The handle of a jack stand ends in a cut-off 12.7 mm steel rod with a 1 mm chamfer, right where the hand takes hold. Design the piece that covers this end and makes it kind to the palm. The last 30 mm of the rod is straight and coated.

The piece must push on by hand at the end of assembly and stay on by itself while the stand is carried and thrown into a car boot, in oily hands and damp sheds. The yearly quantity is 40,000.

Staying on without glue or a fastener calls for something elastic. A soft TPE cap with a 12.2 mm bore stretches 0.5 mm over the 12.7 mm rod and grips it. Injection moulding suits the quantity and gives the same bore each time.

The cap is 18 mm long, so about 16 mm of it holds the rod, well within the 30 mm straight. The wall is 1.9 mm at the mouth and thins to about 1.6 mm, because the outside has 1 degree of draft to leave the mould. The closed end is 1.6 mm as well, which keeps the wall nearly even.

The outer edge of the end is rounded 2.5 mm for the palm. Inside, the bottom corner is rounded 1 mm to go with the rod's chamfer, and the mouth has a 0.5 mm radius that helps it start over the rod.

The part in FreeCAD (millimetres):

```python
"""Handle cap. The rod's end lies on z = 0, and the mouth looks down."""

from math import radians, tan

import FreeCAD as App
import Part
from FreeCAD import Vector

DRAFT = 1
ROD_CHAMFER = 1
CAP_L, CAP_D, CAP_END_T, CAP_R, CAP_LIP_R = 18, 16, 1.6, 2.5, 0.5
CAP_BORE = 12.2  # stretched over the rod

bore, mouth, crown = CAP_BORE / 2, CAP_END_T - CAP_L, CAP_D / 2 - CAP_L * tan(radians(DRAFT))  # drafted outside

rod = Part.makeCylinder(bore, -mouth, Vector(0, 0, mouth))
top = max(rod.Faces, key=lambda f: f.CenterOfMass.z)
rod = rod.makeFillet(ROD_CHAMFER, top.Edges)

cap = Part.makeCone(CAP_D / 2, crown, CAP_L, Vector(0, 0, mouth))
top = max(cap.Faces, key=lambda f: f.CenterOfMass.z)
cap = cap.makeFillet(CAP_R, top.Edges).cut(rod)
rim = min(cap.Faces, key=lambda f: f.CenterOfMass.z)
lip = min(rim.Edges, key=lambda e: e.Curve.Radius)
cap = cap.makeFillet(CAP_LIP_R, [lip])

result = cap
Part.show(result)
```
